A terminal box for the milling spindle's power has to stand above a robot's forearm, high enough for a 30 mm conduit to bend up into its floor, which takes at least 130 mm. The forearm has a level pad with four M10 threads, 84 mm across by 50 mm along, whose middle is the datum; the box, 290 × 200 mm and 3.4 kg, has four holes for M6, 40 across by 44 along, centred 8 mm to the rear; its front edge lies 31 mm ahead of the datum, and it covers most of the top once fitted. In front of the box a tab 56 wide and 12 thick is welded on top, its rear face 32 mm ahead of the datum, holding a pole that hoses load with up to 100 N about 740 mm further forward; 1,500 stands a year.

A short length of rectangular steel tube gives a foot, two walls and a table in one piece, with no welds of its own. It is 150 × 100 mm with 6 mm walls, stood on its narrow side and cut 122 mm long. The 150 mm height gives the conduit 20 mm more than it needs.

The 6 mm wall also holds the box's M6 threads, six turns each, so no nuts are needed inside.

The pad's screws sit on the lower wall. An 18 mm hole above each one lets the 16 mm screw head and its key through from the top, and the box then covers all but a sliver of these holes. The tab's front face lines up with the inside of the front wall, which helps to carry the pole's moment, 100 × 0.74 = 74 N m. S235 takes the weld of the tab, but there is no room for a fillet behind it: the box's front edge is only 1 mm away, and this is the side that the hoses' weight pulls open. The tab's designer is therefore asked to bevel its lower rear edge 6 mm at 45°; the weld fills the bevel and is ground flush. Its middle lies 9 mm behind the tab's front face, so the moment pulls it with 74 / 0.009 = 8,200 N, or 24 MPa on its 56 × 6 mm, which is little for S235. The rest of the tab's foot lies over the tube's round corner, up to 1.6 mm clear of it, so a jig holds the tab upright for welding, and a fillet in front closes the gap. The model holds only the stand, without the tab. Stand, tab and pole are powder coated together.

The model, in build123d:

```python
"""Stand. The datum, the middle of the pad's four threads, lies at (0, -280, 117); X runs across, +Y to the rear and +Z up."""

import math
from collections import namedtuple
from build123d import *

LEAD = 0.8  # lead-in chamfer of seats and spigots
PITCH = {3: 0.5, 4: 0.7, 5: 0.8, 6: 1, 8: 1.25, 10: 1.5, 12: 1.75, 16: 2, 20: 2.5}
CLEARANCE = {3: 3.4, 4: 4.5, 5: 5.5, 6: 6.6, 8: 9, 10: 11, 12: 13.5, 16: 17.5, 20: 22, 24: 25}
DRILL_POINT = 118


def on_x(x, y=0, z=0, way=1):
    return Plane((x, y, z), x_dir=(0, 1, 0), z_dir=(way, 0, 0))


def on_z(z, x=0, y=0, way=1):
    return Plane((x, y, z), x_dir=(1, 0, 0), z_dir=(0, 0, way))


def polar(r, angle):
    return r * math.cos(math.radians(angle)), r * math.sin(math.radians(angle))


def radial(plane, r, angle, height=0, rise=0):
    """A plane that faces outward from the axis of another."""
    x, y = polar(1, angle)
    return Plane(plane.from_local_coords((r * x, r * y, height)), z_dir=plane.x_dir * x + plane.y_dir * y + plane.z_dir * rise, x_dir=plane.y_dir * x - plane.x_dir * y)


def corners(width, height, x=0, y=0):
    return [(x + i * width / 2, y + j * height / 2) for i, j in ((1, 1), (-1, 1), (-1, -1), (1, -1))]


Holes = namedtuple("Holes", "name plane spots d depth spot thread reamed", defaults=(None, None, False))
Seat = namedtuple("Seat", "name plane d height rough fit fine corner", defaults=(0, False, False, 0))


def tapped(name, plane, spots, size, depth, spot=None, pitch=None, drilled=None):
    pitch = pitch or PITCH[size]
    return Holes(name, plane, spots, round(size - pitch, 1), drilled or depth + 3 * pitch, spot, (size, pitch, depth))


def cleared(name, plane, spots, size, depth, spot=None):
    return Holes(name, plane, spots, CLEARANCE[size], depth, spot)


def mouths(holes):
    return [holes.plane.location * Pos(x, y) for x, y in holes.spots]


def outline(points, plane=Plane.XY):
    """A sketch through corners (u, v) or (u, v, radius)."""
    flat = [p[:2] for p in points]
    if sum(a[0] * b[1] - a[1] * b[0] for a, b in zip(flat, flat[1:] + flat[:1])) < 0:
        flat.reverse()
    with BuildSketch(plane) as sketch:
        Polygon(*flat, align=None)
        for u, v, radius in (p for p in points if len(p) == 3):
            fillet(sketch.vertices().sort_by_distance((u, v, 0))[0], radius)
    return sketch.sketch


def rounded(plane, width, height, radius, u=0, v=0):
    return outline([(*p, radius) for p in corners(width, height, u, v)], plane)


def turn(points, plane=Plane.XY, mode=Mode.ADD, start=0, arc=360):
    """Revolves a profile (r, z) about the normal of a plane."""
    out = radial(plane, 0, start)
    return revolve(outline(points, Plane(plane.origin, x_dir=out.z_dir, z_dir=-out.x_dir)), Axis(plane.origin, plane.z_dir), arc, mode=mode)


def hole_profile(holes):
    r = holes.d / 2
    points = [(0, -holes.depth - r / math.tan(math.radians(DRILL_POINT / 2))), (r, -holes.depth)]
    if holes.thread:
        size, _, depth = holes.thread
        points += [(r, -depth), (size / 2, -depth)]
        r = size / 2
    if holes.spot:
        return points + [(r, 0), (holes.spot[0] / 2, 0), (holes.spot[0] / 2, holes.spot[1]), (0, holes.spot[1])]
    return points + [(r, 1), (0, 1)]


def seat_profile(seat):
    r, top = seat.d / 2, seat.height
    return [(0, 0), (r, 0, seat.corner) if seat.corner else (r, 0), *([(r, top - LEAD), (r + LEAD + 0.5, top + 0.5)] if seat.fit else [(r, top + 0.5)]), (0, top + 0.5)]


def machine(features):
    """Cuts seats and holes into the part that is being built."""
    for seat in (f for f in features if isinstance(f, Seat)):
        turn(seat_profile(seat), seat.plane, Mode.SUBTRACT)
    drills = []
    for holes in (f for f in features if isinstance(f, Holes)):
        drill = turn(hole_profile(holes), mode=Mode.PRIVATE).solid()
        drills += [drill.moved(place) for place in mouths(holes)]
    if drills:
        add(drills, mode=Mode.SUBTRACT)


STAND_Y, STAND_Z = -280, 117
STAND_SPOTS = corners(84, 50, 0, STAND_Y)
STAND, STAND_WALL, STAND_R = (122, 100, 150), 6, 12
STAND_HOLES = cleared("stand screws", on_z(STAND_Z + STAND_WALL), STAND_SPOTS, 10, STAND_WALL + 2)
TERMINAL_Z = STAND_Z + STAND[2]
TERMINAL_SPOTS = corners(40, 44, 0, STAND_Y + 8)
STAND_CUTS = [Holes("driver holes", on_z(TERMINAL_Z), STAND_SPOTS, 18, STAND_WALL + 2), STAND_HOLES, tapped("terminal box", on_z(TERMINAL_Z), TERMINAL_SPOTS, 6, STAND_WALL + 3)]

length, width, height = STAND
section = on_x(0, STAND_Y, STAND_Z + height / 2)
with BuildPart() as stand:
    extrude(rounded(section, width, height, STAND_R), length / 2, both=True)
    extrude(rounded(section, width - 2 * STAND_WALL, height - 2 * STAND_WALL, STAND_R - STAND_WALL), length / 2, both=True, mode=Mode.SUBTRACT)
    machine(STAND_CUTS)

result = stand.part
```
